A servo motor has two leads, each leaving through a plastic hood. This part seals the lead where it passes the hood's front wall.

- Lead: round, 6.5 mm.
- Wall: 1.5 mm thick, with an 8.5 mm hole on the lead's axis. A slit 2.8 mm wide runs from the hole down to the wall's lower edge; a tongue on the gasket fills it and stands 0.3 mm into the hole.
- Behind the wall: a rib whose face is 4.4 mm from the wall's outside at the hood's lower edge. Wall and rib lean toward each other as they rise: they are 2.9 mm apart at that edge, 2.7 mm at the lead's axis and 2.5 mm at the roof.
- Above: the hood's roof, 4.8 mm from the lead's axis. Below: a soft gasket. The hood's edges press it down to 5.1 mm from the axis, but between wall and rib it stands at its free height, 4.6 mm from the axis.
- It goes in from inside the hood, before the lead is fixed.
- Dust and water jets (IP65); the frame nearby reaches about 105 °C.
- 40,000 a year.

Two leak paths need closing, along the jacket and round the hole, and each gets its own squeeze. The bore is 6.2 mm on a 6.5 mm lead. A neck of 8.8 mm goes into the 8.5 mm hole, with its front edge chamfered to start it. Where the slit breaks the hole's edge, the neck seals on the gasket's tongue.

Behind the wall the neck grows into a block 10 mm square, which can't be pulled out through the hole. Roof and gasket are 9.4 mm apart, 0.6 mm less than the block, so closing the hood presses the block onto the lead. Wall and rib squeeze it lengthwise too: the block is 2.95 mm long, and at the lead's axis they are 2.7 mm apart, 0.25 mm less. Toward the gasket that falls to under 0.1 mm, less than a rubber moulding varies, so I don't count on a seal against the wall's inside all the way round; the neck has to close the path round the hole. The square shape gives roof and gasket flat faces to bear on, and keeps it from turning.

I choose silicone for the heat and for a soft grip at small squeezes. The form steps down only toward the neck, so a simple mould that parts at the back of the block releases it.

CAD program (build123d, mm):

```python
"""Grommet. Drawn at its free size: the neck seals in the hood's mouth, and roof, rib and gasket squeeze the square block onto the lead.

z runs along the lead, from the neck's outer end into the hood.
"""

import math
from build123d import *

HOOD_WALL = 1.5
CABLE_D = 6.5
MOUTH_D = 8.5
GROMMET_W, GROMMET_L, GROMMET_SQUEEZE = 10, 4.6, 0.3


def outline(points, plane=Plane.XZ):
    """A face through corners (u, v), or (u, v, radius) where the corner is round."""
    if sum(a[0] * b[1] - a[1] * b[0] for a, b in zip(points, points[1:] + points[:1])) < 0:
        points = points[::-1]
    with BuildSketch() as sketch:
        Polygon(*[p[:2] for p in points], align=None)
        for radius in sorted({p[2] for p in points if len(p) == 3}):
            corners = [p[:2] for p in points if p[2:] == (radius,)]
            fillet([v for v in sketch.vertices() if any(math.dist((v.X, v.Y), c) < 1e-4 for c in corners)], radius)
    return plane * sketch.face()


GROMMET_NECK = HOOD_WALL + 0.15

neck = (MOUTH_D + GROMMET_SQUEEZE) / 2
with BuildPart() as grommet:
    with BuildSketch(Plane.XY.offset(GROMMET_NECK)):
        RectangleRounded(GROMMET_W, GROMMET_W, 0.8)
    extrude(amount=GROMMET_L - GROMMET_NECK)
    revolve(outline([(0, 0), (neck - 0.3, 0), (neck, 0.3), (neck, GROMMET_NECK), (0, GROMMET_NECK)]), Axis.Z)
    Hole((CABLE_D - GROMMET_SQUEEZE) / 2)

result = grommet.part
```
